We need the handle for a three-position rotary switch on control panels, 100,000 a year. It is turned by hand through 90°, must survive 2.5 N m against the end stops and a 50 N push, and must come off from the front with a screwdriver.

It sits on a 6 mm square shaft with one corner cut by 1.5 mm, at the lower left when the pointer is up. Panels vary from 1 to 6 mm. Measured from the handle's back, the square therefore starts at 1 to 6 mm and ends at 16.5 to 21.5 mm. The back stands 5.5 mm from the panel; a push takes it 0.2 mm further, onto a collar of 17.6 mm outside diameter.

A white pointer, 3.4 mm wide and 1.4 mm thick, snaps into the front. Its 2.6 x 1.2 mm tongue lies 5.4 to 6.6 mm above the axis, with an upward hook 22.35 mm from the back.

The front may project 40 mm from the panel, and nothing may reach more than 30 mm from the axis.

One handle has to fit every panel from 1 to 6 mm, so the socket is 22.5 mm deep, 1 mm more than the shaft ever needs. Its cut corner lets it go on only one way.

An M3 screw clamps the shaft 13 mm from the back, where the square lies on any panel. It goes in through the lever's tip and threads into a nut held in a slot.

The lever is 35 mm long and 9 mm wide, and its tip reaches 24.5 mm from the axis. At 2.5 N m the hand pushes there with 2.5 / 0.0245 = 102 N. I therefore chose polyamide with 30% glass for stiffness. Injection moulding forms socket, nut slot and pointer groove together. The lever is cored from behind to side walls of about 1.2 mm, which avoids a thick, sinking section.

The height is 29.5 mm, so the handle ends 35 mm from the panel. Inside, a ledge beside the socket catches the pointer's hook.

CAD program (FreeCAD, mm):

```python
"""Handle."""

import math

import FreeCAD as App
import Part
from FreeCAD import Vector

DRAFT = 0.5
WALL = 1.2
FIT = 0.05
PLAY = 0.2
SIDES = (-1, 1)
SQUARE, SOCKET, KEY_CORNER = 6, 6.1, 1.5  # the 6 mm square drive; one corner is cut, so that it fits one way only
CLEAR = 3.2
HUB_D, HUB_H, LEVER_BACK, HANDLE_OUT, HUB_BLEND = 21, 7.5, 7.2, 5.5, 0.8
LEVER_L, LEVER_W, LEVER_TAPER = 35, 9, 2.5
LEVER_TIP = HUB_D / 2 - LEVER_L
CROWN = [(HUB_D / 2 + 1, 28.8), (2, 29.5), (LEVER_TIP - 1, 24)]  # (y, z) along the lever's front
GRIP_SCREW_Z = 13
NUT_Y = -7
NUT_AF = 5.5
NUT_T = 2.4
POINTER_W, POINTER_T, POINTER_PROUD, POINTER_BACK, POINTER_END = 3.4, 1.4, 0.2, 11, -2.5
POINTER_FRONT = CROWN[1][1] + POINTER_PROUD
TONGUE_W = 2.6
TONGUE_T = 1.2
TONGUE_Y = 6.6
BARB = 0.4
HUB_WALL, BARB_ROOM = 1.8, (-2.8, 2.8, 4.3, 7.8)
SHAFT_OUT = 28
SOCKET_L = SHAFT_OUT - HANDLE_OUT
SCREW_D = 3


def inset(height, taper=DRAFT):
    """How far a tapered wall leans in over a height."""
    return abs(height) * math.tan(math.radians(taper))


def cone(radius, height, taper=DRAFT, base=Vector(0, 0, 0), axis=Vector(0, 0, 1)):
    """A round that narrows by its taper."""
    return Part.makeCone(radius, radius - inset(height, taper), height, base, axis)


def span(x0, x1, y0, y1, z, height):
    """A block between limits, narrowing by the draft from z on."""
    wires = []
    for level, d in ((z, 0), (z + height, inset(height))):
        corners = [(x0 + d, y0 + d), (x1 - d, y0 + d), (x1 - d, y1 - d), (x0 + d, y1 - d), (x0 + d, y0 + d)]
        wires.append(Part.makePolygon([Vector(x, y, level) for x, y in corners]))
    return Part.makeLoft(wires, True, True)


def slab(width, z, height, taper):
    """A long slab along the lever, with tapered flanks."""
    low, high = width / 2, width / 2 - inset(height, taper)
    corners = [(-low, z), (low, z), (high, z + height), (-high, z + height), (-low, z)]
    profile = Part.makePolygon([Vector(x, -LEVER_L, level) for x, level in corners])
    return Part.Face(profile).extrude(Vector(0, 2 * LEVER_L, 0))


def keyed_square(size, key, z):
    """The drive's section, with its lower left corner cut."""
    h = size / 2
    corners = [(key - h, -h), (h, -h), (h, h), (-h, h), (-h, key - h), (key - h, -h)]
    return Part.makePolygon([Vector(x, y, z) for x, y in corners])


def crown(grow, level):
    """All between the lever's crown, grown, and a level."""
    top, middle, tip = [Vector(-LEVER_W, y, z + grow) for y, z in CROWN]
    arc = Part.Arc(top, middle, tip).toShape()
    rest = Part.makePolygon([tip, Vector(-LEVER_W, tip.y, level), Vector(-LEVER_W, top.y, level), top])
    return Part.Face(Part.Wire([arc] + rest.Edges)).extrude(Vector(2 * LEVER_W, 0, 0))


def lever_side(grow, corner):
    """The lever seen from the side, grown on its top and front."""
    front = Part.makeBox(2 * LEVER_W, HUB_D, 2 * LEVER_L, Vector(-LEVER_W, 0, -LEVER_L))
    front.rotate(Vector(0, 0, 0), Vector(1, 0, 0), LEVER_TAPER)
    front.translate(Vector(0, HUB_D / 2 + grow, LEVER_BACK))
    side = crown(grow, 0).cut(front)
    across = [e for e in side.Edges if e.BoundBox.XLength > LEVER_W]
    return side.makeFillet(corner, [max(across, key=lambda e: e.CenterOfMass.z)])


def pointer_slot(radius, z):
    """The pointer's outline, round at its end and open past the lever's front."""
    y = POINTER_END + POINTER_W / 2
    start, end = Vector(radius, y, z), Vector(-radius, y, z)
    arc = Part.Arc(start, Vector(0, y - radius, z), end).toShape()
    rest = Part.makePolygon([end, Vector(-radius, HUB_D, z), Vector(radius, HUB_D, z), start])
    return Part.Wire([arc] + rest.Edges)


def pointer_strip():
    top = POINTER_FRONT + 1
    back_radius = POINTER_W / 2 - inset(top - POINTER_BACK)
    strip = Part.makeLoft([pointer_slot(back_radius, POINTER_BACK), pointer_slot(POINTER_W / 2, top)], True, True)
    strip = strip.common(lever_side(POINTER_PROUD, 1))
    return strip.cut(lever_side(POINTER_PROUD - POINTER_T, 0.4))


# the lever's round ends
back = Vector(0, 0, LEVER_BACK)
handle = cone(-LEVER_TIP, SOCKET_L + 2, LEVER_TAPER, back)
handle = handle.common(Part.makeBox(2 * LEVER_W, LEVER_L, LEVER_L, Vector(-LEVER_W, -LEVER_L, LEVER_BACK)))
handle = handle.fuse(cone(HUB_D / 2 - 0.05, SOCKET_L + 2, LEVER_TAPER, back))
# its flanks
handle = handle.common(slab(LEVER_W, LEVER_BACK, LEVER_L, 2 * DRAFT))
# its crown
handle = handle.cut(crown(0, LEVER_L)).removeSplitter()
handle = handle.makeFillet(0.5, [e for e in handle.Edges if e.CenterOfMass.z > HUB_H])

# hub
profile = [(0, 0), (HUB_D / 2 - 0.2, 0), (HUB_D / 2, LEVER_BACK), (HUB_D / 2 - 0.3, HUB_H), (0, HUB_H), (0, 0)]
hub = Part.Face(Part.makePolygon([Vector(x, 0, z) for x, z in profile]))
handle = handle.fuse(hub.revolve(Vector(0, 0, 0), Vector(0, 0, 1), 360))

# blend between hub and lever
blend_w = LEVER_W + 1.5 * HUB_BLEND
blend = cone(HUB_D / 2 - 0.4, 0.75 * HUB_BLEND, LEVER_TAPER, Vector(0, 0, HUB_H))
blend = blend.common(Part.makeBox(blend_w, HUB_D, HUB_BLEND, Vector(-blend_w / 2, -HUB_D / 2, HUB_H)))
for side in SIDES:
    start = Vector(side * (LEVER_W / 2 + HUB_BLEND - FIT), -HUB_D / 2, HUB_H + HUB_BLEND - FIT)
    blend = blend.cut(Part.makeCylinder(HUB_BLEND, HUB_D, start, Vector(0, 1, 0)))
handle = handle.fuse(blend).removeSplitter()

# coring in its cheeks
cheek_h = HUB_H - HUB_WALL
cheeks = cone(HUB_D / 2 - HUB_WALL, cheek_h, 2 * DRAFT)
handle = handle.cut(cheeks.cut(slab(LEVER_W, 0, cheek_h, -2 * DRAFT)))

# socket for the shaft's 6 mm square, and room for the pointer's barb
lean = inset(SOCKET_L)
socket = Part.makeLoft([
    keyed_square(SOCKET + 0.35, KEY_CORNER, 0),
    keyed_square(SOCKET + 0.35 - 2 * lean, KEY_CORNER - (2 - math.sqrt(2)) * lean, SOCKET_L),
], True, True)
handle = handle.cut(socket)
handle = handle.cut(span(*BARB_ROOM, 0, SOCKET_L))

# slot for its tongue
tongue_room = TONGUE_W + 3 * PLAY
handle = handle.cut(span(-tongue_room / 2, tongue_room / 2, TONGUE_Y - TONGUE_T - 2 * BARB, TONGUE_Y + 0.1,
                         POINTER_FRONT, SOCKET_L - POINTER_FRONT))

# slot for the grip screw's nut
handle = handle.cut(span(-NUT_AF / 2 - PLAY, NUT_AF / 2 + PLAY, NUT_Y - 0.11, NUT_Y + NUT_T + PLAY,
                         0, GRIP_SCREW_Z + 0.6 * NUT_AF))

# coring from behind, up to the crown
coring = cone(SQUARE / 2 - 0.5, LEVER_L).multiFuse([
    span(-2.2, 2.2, NUT_Y, NUT_Y + NUT_T, 0, LEVER_L),
    span(WALL - LEVER_W / 2, LEVER_W / 2 - WALL, LEVER_TIP + 2.2, -HUB_D / 2 - 0.1, 0, LEVER_L),
])
handle = handle.cut(coring.common(lever_side(-POINTER_T - WALL, 0.4)))

# the grip screw goes in through the lever's tip
mouth = Vector(0, LEVER_TIP, GRIP_SCREW_Z)
handle = handle.cut(Part.makeCylinder(SCREW_D, 3, mouth, Vector(0, 1, 0)))
handle = handle.cut(cone((CLEAR + 0.4) / 2, -LEVER_TIP, DRAFT, mouth, Vector(0, 1, 0)))

handle = handle.cut(pointer_strip())

result = handle.removeSplitter()
Part.show(result)
```
